An L-shaped flat-packed kitchen cabinet stands on three uprights, 600 mm deep and 700 mm tall, which face different ways; 150,000 are needed a year, each carrying up to 350 N of worktop through two 40 x 18 mm spacers, in damp kitchen air. Each stands on two legs, whose 76 mm round heads reach only 6 mm under it from its inner face. Measured from the rear edge, 18 mm cross panels lie flush with the top and bottom edges and are drawn up by cam bolts with 6 mm threads at 40, 274 and 563 mm, and aligned by 8 mm dowels at 72, 306 and 531 mm. A 3 mm back panel ends flush with the rear edge and must not show from the side, hinge plates need 5 mm holes at 554 and 586 mm, 50 mm from the top or bottom edge, and a wall bracket needs two more at 35 mm, 39 and 79 mm below the top.

Three positions and one drawing: every bore is repeated in mirror image about mid-height, so the same panel turns over to face the other way. That makes one run of 150,000 instead of three separate parts.

The panel is 18 mm MDF, cut, routed, bored from one face and painted, edges included, against the damp. Bores are 12 mm deep and leave 6 mm of board, so nothing breaks through to the outside. Bolt holes are 4.5 mm for the 6 mm thread, with a 5 mm mouth 1 mm deep. They lie 9 mm from the top and bottom edges, in the middle of the cross panels.

Along the rear edge a rebate, 3 mm deep and 12 mm wide, takes the back panel. The remaining 6 mm lip hides its edge. The hinge holes belong to two of four rows of 5 mm holes at 50 mm pitch. The worktop's 350 N is slight: under the two spacers it is 0.24 MPa, and over the two legs, which bear on about 167 mm² each, 1.05 MPa. MDF takes some 10 MPa on its edge.

The part in CadQuery (millimetres):

```python
"""Side, drawn lying flat: x from the rear edge, y along the height, the bored inner face up."""

import cadquery as cq

DEPTH = 600
HEIGHT = 700
BOARD, BACK = 18, 3
REBATE = 12
GRID = 32
CAM_IN = 37
PILOT_D = 5
DOWEL_D = 8
BOLT_PILOT = 4.5
BOLT_MOUTH = 1
BORE_DEPTH = 12
REAR_SEAT = (BACK + CAM_IN, BACK + CAM_IN + GRID)
MID_SEAT = (274, 274 + GRID)
FRONT_SEAT = (DEPTH - CAM_IN, DEPTH - CAM_IN - GRID)
SEATS = [REAR_SEAT, MID_SEAT, FRONT_SEAT]
SHELF_PITCH, HINGE_ROW = 50, 14  # 5 mm holes for shelf pins and hinge plates
SHELF_ROWS = [94, 324, DEPTH - HINGE_ROW - GRID, DEPTH - HINGE_ROW]
COVER_H = 80
HANGER_DROP = BOARD + 1 + COVER_H / 2
HANGER_HOLE = 32
HANGER_PITCH = 40

JOINT_LINES = (BOARD / 2, HEIGHT - BOARD / 2)
# alike top and bottom, so that one panel serves as near side, far side and wing end
SIDE_PINS = [(x, y) for x in SHELF_ROWS for y in range(SHELF_PITCH, HEIGHT, SHELF_PITCH)]
SIDE_BOLTS = [(cam, y) for y in JOINT_LINES for cam, _ in SEATS]
SIDE_HANGERS = [
    (BACK + HANGER_HOLE, y + s * HANGER_PITCH / 2)
    for y in (HANGER_DROP, HEIGHT - HANGER_DROP)
    for s in (-1, 1)
]
SIDE_DOWELS = [(dowel, y) for y in JOINT_LINES for _, dowel in SEATS]

rebate = cq.Workplane("XY", origin=(0, 0, BOARD - REBATE)).box(BACK, HEIGHT, REBATE, centered=False)

side = (
    cq.Workplane("XY")
    .box(DEPTH, HEIGHT, BOARD, centered=False)
    .cut(rebate)
    .faces(">Z")
    .workplane(origin=(0, 0, BOARD))
    .pushPoints(SIDE_PINS)
    .hole(PILOT_D, BORE_DEPTH)
    .pushPoints(SIDE_BOLTS)
    .cboreHole(BOLT_PILOT, PILOT_D, BOLT_MOUTH, BORE_DEPTH)
    .pushPoints(SIDE_HANGERS)
    .hole(PILOT_D, BORE_DEPTH)
    .pushPoints(SIDE_DOWELS)
    .hole(DOWEL_D, BORE_DEPTH)
)

result = side
```
